Two fixed barrels hold a quadcopter's tilting camera head between them, one on each side. One design for both sides would be welcome: the total is 400,000 a year.

Measure from the tilt axis at the head's middle, in mm. The head's side is 9.7 out. From it a 4.0 trunnion runs to 15.6 out, with a rubber ring of 4 inside and 1 cord on it, centred 11.6 out, which must be squeezed enough to hold the aim. On the left side a lug also stands out to 11.9. With the head level it lies 4.5 to 6.8 below the axis and 0 to 3.4 ahead. It has to stop at level and after 90° of tilt downward, against 13 N from a finger.

The frame's side wall is 19.2 out. It has a slot to 20.9 out, from 8.3 ahead of the axis to 12.6 aft, with its floor 0.6 below the axis and a lid 0.7 above. A frame boss with a 1.3 pilot for a 1.7 screw stands 16.4 out and 14.4 aft; its top is 0.6 below the axis.

Bearing, brake and end stops all fit into one cup, 18 mm across and 9.1 mm long, injection moulded in ABS and open toward the head.

A hub in its middle carries the trunnion in a bore of about 4.4 mm. Near the mouth the bore widens to 5.6 mm, which leaves 0.8 mm for the ring's 1.0 mm cord. That squeeze of 20% holds the head's angle and takes up the play in the bore.

Two ribs, 1.6 mm thick, run from hub to wall, and the lug swings between them. Each stands 0.08 mm off the lug's end position, less than 1° of tilt.

For fixing, a key 15 mm long and 1.2 mm thick enters the slot in the side wall and is held under its lid. A flat ear reaches aft to the boss and takes one screw. Key and ear are centred on the axis's height, so the same piece turned over fits the other side, where its ribs stay idle.

The part in build123d (millimetres):

```python
"""Camera barrel."""

import functools
import math
from build123d import *

WALL = 1.0
CLEAR_D = 2.0
CAMERA_Y = -51.0
TILT = 90
BARREL_R = 9.0
BARREL_IN = 9.9
BARREL_OUT = 19.0
TRUNNION_D = 4.0
RING_CORD = 1.0
LUG_W = 3.4
STOP_T = 1.6
EAR_X, EAR_Y, EAR_T, EAR_W, KEY_L, KEY_X = 16.4, -36.6, 1.2, 4.4, 15.0, 20.3


def tan(degrees):
    return math.tan(math.radians(degrees))


def turned(points, arc=360):
    with BuildPart() as p:
        with BuildSketch(Plane.XZ):
            Polygon(*points, align=None)
        revolve(axis=Axis.Z, revolution_arc=arc)
    return p.part


def block(xs, ys, tip, root, draft=0.0):
    """A rib or pocket along z, to its sizes at the tip and growing toward its root."""
    with BuildPart() as p:
        for z, more in ((tip, 0), (root, 2 * abs(root - tip) * tan(draft))):
            with BuildSketch(Plane.XY.offset(z)):
                with Locations((sum(xs) / 2, sum(ys) / 2)):
                    Rectangle(abs(xs[1] - xs[0]) + more, abs(ys[1] - ys[0]) + more)
        loft(ruled=True)
    return p.part


@functools.cache
def make_camera_barrel():
    """A cup along z, open toward the head at z = 0, which lies 9.9 out from the head's middle; x points to the tail, and on the left side y points up. The hub carries the trunnion, and the ribs stop the lug."""
    length, bore = BARREL_OUT - BARREL_IN, TRUNNION_D / 2 + 0.2
    gland, ear = TRUNNION_D / 2 + 0.8 * RING_CORD, EAR_X - BARREL_IN
    with BuildPart() as p:
        add(turned([(BARREL_R, 0), (BARREL_R - 0.15, length - 0.4), (BARREL_R - 0.55, length), (0, length), (0, length - 1.4), (bore - 0.05, length - 1.4), (bore, 2.6), (gland, 2.6), (gland, 0.4),
                    (gland + 0.3, 0), (gland + 1.2, 0), (gland + 1.3, length - WALL), (BARREL_R - WALL - 0.15, length - WALL), (BARREL_R - WALL, 0)]))
        with BuildPart():
            for angle, face, way in ((0, 0, 1), (-TILT, -LUG_W, -1)):
                add(Rot(0, 0, angle) * block((1, BARREL_R), (face + way * 0.08, face + way * (0.08 + STOP_T)), 0.1, length - 0.5, 0.5))
            add(turned([(gland + 0.6, 0), (BARREL_R - 0.6, 0), (BARREL_R - 0.6, length), (gland + 0.6, length)]), mode=Mode.INTERSECT)
        # The key that the slot's floor and lid hold between them, and the ear that is screwed to the boss
        add(block((-KEY_L / 2, KEY_L / 2), (-EAR_T / 2, EAR_T / 2), KEY_X - BARREL_IN, length - 0.5))
        reach = EAR_Y - CAMERA_Y
        with BuildSketch(Plane.XZ.offset(-EAR_T / 2)):
            Polygon((BARREL_R - 0.8, ear - EAR_W / 2 - 0.3), (reach + 2.2, ear - EAR_W / 2), (reach + 2.2, ear + EAR_W / 2 - 0.2), (BARREL_R - 0.8, ear + EAR_W / 2), align=None)
            with Locations((reach, ear)):
                Circle(CLEAR_D / 2, mode=Mode.SUBTRACT)
        extrude(amount=EAR_T)
    return p.part


result = make_camera_barrel()
```
